Design the rear cover of a servo motor: it encloses the encoder and carries the cable connector. From its joint face, rearward positive, it fits over a 99.92 mm spigot, 5.5 mm long with an O-ring, and is held by M5 screws at (±50, 30) and (±30, -50) mm from the axis. Inside, the encoder is 56 mm across and ends, with its plug, at 46 mm, while leads loop out to a 46 mm radius and back to 72.5 mm. The connector's 57 mm square base sits on a plane 56 mm above the axis, centred at 32 mm, with a 35.8 mm pilot, a 41 mm face seal and M5 screws on a 46 mm square that enter 7 mm. A cable may tug it with 200 N, 55 mm above that plane. Keys for machine screws pass the body at 46 mm each way from the axis. Dust must stay out; 3,000 a year.

A deep cup with one thick side suits a gravity die casting in A356; only the joint, the holes and the connector's seat are machined.

The cup is 107 mm across and 77 mm long. Its 3.5 mm end wall leaves 1 mm behind the lead loops, and 1° of draft lets cup and core leave the die. At the mouth a 13 mm flange takes the four screws, with its corners cut back for the passing keys. The bore is 100 mm and 6 mm deep, so the 5.5 mm spigot never bottoms before the faces meet.

On top, a 70 mm wide pad is milled flat at 56 mm and bored 36 mm for the connector's pilot. Its four threads lie outside the face seal, so they are blind: drilled 9.6 mm, they stop about 2 mm short of the chamber, and no dust can follow them in.

CAD program (CadQuery, mm):

```python
"""Encoder cover."""

import math
import cadquery as cq

BODY = 112
RELIEF, RELIEF_R = 35.5, 8  # the corners are cut back to this, for the mounting screws
FLUTE_Y, FLUTE_R, FLUTE_DEPTH = 17, 12, 3.5
EDGE_R = 1.5
DRAFT = 1
STOCK = 1.2  # on the machined faces of the gravity die castings
LEAD = 0.5
FLANGE_T = 18
BORE_D = 100
HOUSING_L = 293
SHIELD_AT = FLANGE_T + HOUSING_L
SHIELD_T = 19
REAR_SPIGOT_L = 5.5
COVER_AT = SHIELD_AT + SHIELD_T
COVER_L, COVER_FLANGE_T, COVER_WALL, COVER_END_R = 77, 13, 3.5, 2
CUP_R, PAD_W, PAD_R = 53.7, 70, 6
COVER_SCREW_XY = ((50, 30), (-50, 30), (30, -50), (-30, -50))
COVER_SCREW_HOLE = 5.5
CONNECTOR_AT, CONNECTOR_HOLE_D = 362, 36
COVER_SEAT, BASE_THREAD, BASE_DRILL = REAR_SPIGOT_L + 0.5, 8.3, 9.6
BASE_SCREW_PITCH = 46
BASE_SCREW_D = 5


def slope(length, angle):
    return length * math.tan(math.radians(angle))


def turned(*points):
    """A solid of revolution about the Z axis, from (radius, z) corners."""
    return cq.Workplane("XZ").polyline(points).close().revolve(360, (0, 0, 0), (0, 1, 0))


PITCH = {3: 0.5, 4: 0.7, 5: 0.8, 6: 1}


def tapped_hole(size, thread, depth, point=140):
    """A tapped hole from z = 0 downward, with its drill point."""
    r = (size - PITCH[size]) / 2
    return turned(
        (0, 0),
        (size / 2, 0),
        (size / 2, -thread),
        (r, -thread),
        (r, -depth),
        (0, -depth - r / math.tan(math.radians(point / 2))),
    )


def body_outline():
    """The section that housing, rear shield and cover flange share."""
    notch = BODY / 2
    inside = RELIEF + 1
    return (
        cq.Sketch()
        .rect(BODY, BODY)
        .rarray(2 * RELIEF + notch, 2 * RELIEF + notch, 2, 2)
        .rect(notch, notch, mode="s")
        .reset()
        .rarray(BODY + 2 * (FLUTE_R - FLUTE_DEPTH), 2 * FLUTE_Y, 2, 2)
        .circle(FLUTE_R, mode="s")
        .reset()
        .clean()
        .vertices(cq.selectors.BoxSelector((-inside, -inside, -1), (inside, inside, 1)))
        .fillet(RELIEF_R)
        .reset()
        .vertices(">X or <X or >Y or <Y")
        .fillet(EDGE_R)
        .reset()
    )


def cover_casting():
    pad_top = BODY / 2 + slope(COVER_L, DRAFT) + STOCK
    inner_r, floor = BORE_D / 2 - STOCK, COVER_L - COVER_WALL
    # Round cup with the connector's pad
    cup = (
        cq.Sketch()
        .circle(CUP_R)
        .push([(0, pad_top / 2)])
        .rect(PAD_W, pad_top)
        .reset()
        .clean()
        .vertices(cq.selectors.BoxSelector((-PAD_W, 1, -1), (PAD_W, pad_top + 1, 1)))
        .fillet(PAD_R)
        .reset()
    )
    casting = (
        cq.Workplane("XY", origin=(0, 0, -STOCK))
        .placeSketch(cup)
        .extrude(COVER_L + STOCK, taper=DRAFT)
        .faces(">Z")
        .edges()
        .fillet(COVER_END_R)
    )
    flange = (
        cq.Workplane("XY", origin=(0, 0, -STOCK))
        .placeSketch(body_outline())
        .extrude(COVER_FLANGE_T + STOCK, taper=DRAFT)
    )
    # Encoder chamber
    chamber = (
        turned((0, -STOCK), (inner_r, -STOCK), (inner_r - slope(floor, DRAFT), floor), (0, floor))
        .faces(">Z")
        .edges()
        .fillet(COVER_END_R)
    )
    return casting.union(flange).cut(chamber)


r, depth = BORE_D / 2, COVER_SEAT
cover = cover_casting().cut(
    turned((BODY, 0), (r + LEAD, 0), (r, 2 * LEAD), (r, depth), (0, depth), (0, -2), (BODY, -2))
)
# Machined face of the connector's pad
cover = cover.cut(
    cq.Workplane("XY", origin=(0, BODY / 2, 0)).box(2 * BODY, BODY, 2 * BODY, centered=(True, False, True))
)
cover = cover.cut(
    cq.Workplane("XY").pushPoints(COVER_SCREW_XY).circle(COVER_SCREW_HOLE / 2).extrude(COVER_L)
)
pad = cq.Plane(origin=(0, BODY / 2, CONNECTOR_AT - COVER_AT), xDir=(1, 0, 0), normal=(0, 1, 0))
cover = cover.cut(cq.Workplane(pad).circle(CONNECTOR_HOLE_D / 2).extrude(-BODY / 4))
# These threads lie outside the connector's seal, so they are blind
base_hole = tapped_hole(BASE_SCREW_D, BASE_THREAD, BASE_DRILL).val()
cover = cover.cut(
    cq.Workplane(pad)
    .rarray(BASE_SCREW_PITCH, BASE_SCREW_PITCH, 2, 2)
    .eachpoint(lambda loc: base_hole.moved(loc), True)
)

result = cover
```
